An actuator's overload clutch needs its inner member, 6,000 a year: it turns with the screw at up to 425 rpm in grease, must let the output gear slip at 3 to 3.5 Nm, and passes 11,350 N of thrust either way. Taking the lower thrust washer's face as z = 0, an upper 20 x 35 mm washer bears at z 25, and 20 mm bushes guide the part at z -14.5 to -4.5 and 33 to 43; the screw's 12 mm shank runs through with a 4 mm key, its shoulder at z 41.5 and its locknut at z -12. The gear, bored 25 mm, has its web at z 4.5 to 9 and carries six 6 mm balls on a 19 mm radius, which disc springs of 25.4 mm bore, ending at z 15.2 under a 2 mm support washer and an M25x1.5 setting nut, press down with 280 N at slip.

Slip torque comes from the pockets' slope. Six cones with 30° flanks give 280 x tan 30° x 0.019 = 3.1 Nm, and friction adds some more. They are 1.4 mm deep and 4.8 mm wide at the mouth, so the 46 mm flange leaves 1.6 mm of rim outside them.

Balls that click over these edges during a jam would dent soft steel. The hub is therefore turned from 16MnCr5, drilled, broached for the key, case-hardened and ground; the thread for the setting nut stays soft.

Thrust only ever squeezes the hub between screw and bearings. The shoulder under the upper washer, 20 to 23.4 mm across, carries 11,350 / 116 mm² = 98 MPa.

One ground seat of 24.96 mm, up to z 15.5, guides both the gear and all the springs. Journals of 19.93 mm at each end run in the bushes.

CAD program (FreeCAD, mm):

```python
"""Clutch hub."""

from math import cos, radians, sin, tan

import FreeCAD as App
import Part
from FreeCAD import Vector

JOURNAL = 19.93
HUB_D, HUB_BORE, HUB_FLANGE, HUB_THREAD, HUB_L, HUB_FOOT, HUB_TOP = 25, 12, 4.5, 16.5, 25, -12, 41.5
HUB_RIM, GEAR_SEAT = 46, HUB_D - 0.04  # the hard, ground seat guides the gear and all the springs
BALL_R = 19
BALLS = 6
POCKET = 1.4
RAMP = 30
KEY_W = 4
KEYWAY = 7.8
HUB = [(19, HUB_FOOT), (JOURNAL, HUB_FOOT + 0.5), (JOURNAL, 0), (HUB_RIM, 0), (HUB_RIM, HUB_FLANGE),
       (GEAR_SEAT, HUB_FLANGE), (GEAR_SEAT, HUB_THREAD - 1), (HUB_D, HUB_THREAD), (HUB_D, HUB_L - 0.8),
       (HUB_D - 1.6, HUB_L), (JOURNAL, HUB_L), (JOURNAL, HUB_TOP - 0.5), (19, HUB_TOP)]


def half_section(outside):
    """The face that revolves into a turned piece; the outline runs upward."""
    return ring_section([(0, outside[0][1]), *outside, (0, outside[-1][1])])


def ring_section(points):
    corners = [Vector(d / 2, 0, z) for d, z in points]
    return Part.Face(Part.makePolygon(corners + corners[:1]))


def turned(outside):
    return half_section(outside).revolve(Vector(0, 0, 0), Vector(0, 0, 1), 360)


hub = turned(HUB)
hub = hub.cut(Part.makeCylinder(HUB_BORE / 2, HUB_TOP - HUB_FOOT + 2, Vector(0, 0, HUB_FOOT - 1)))
hub = hub.cut(Part.makeBox(KEYWAY, KEY_W, HUB_TOP - HUB_FOOT + 2, Vector(0, -KEY_W / 2, HUB_FOOT - 1)))
for i in range(BALLS):
    angle = radians(i * 360 / BALLS)
    tip = Vector(BALL_R * cos(angle), BALL_R * sin(angle), HUB_FLANGE - POCKET)
    hub = hub.cut(Part.makeCone(0, POCKET / tan(radians(RAMP)), POCKET, tip))

result = hub
Part.show(result)
```
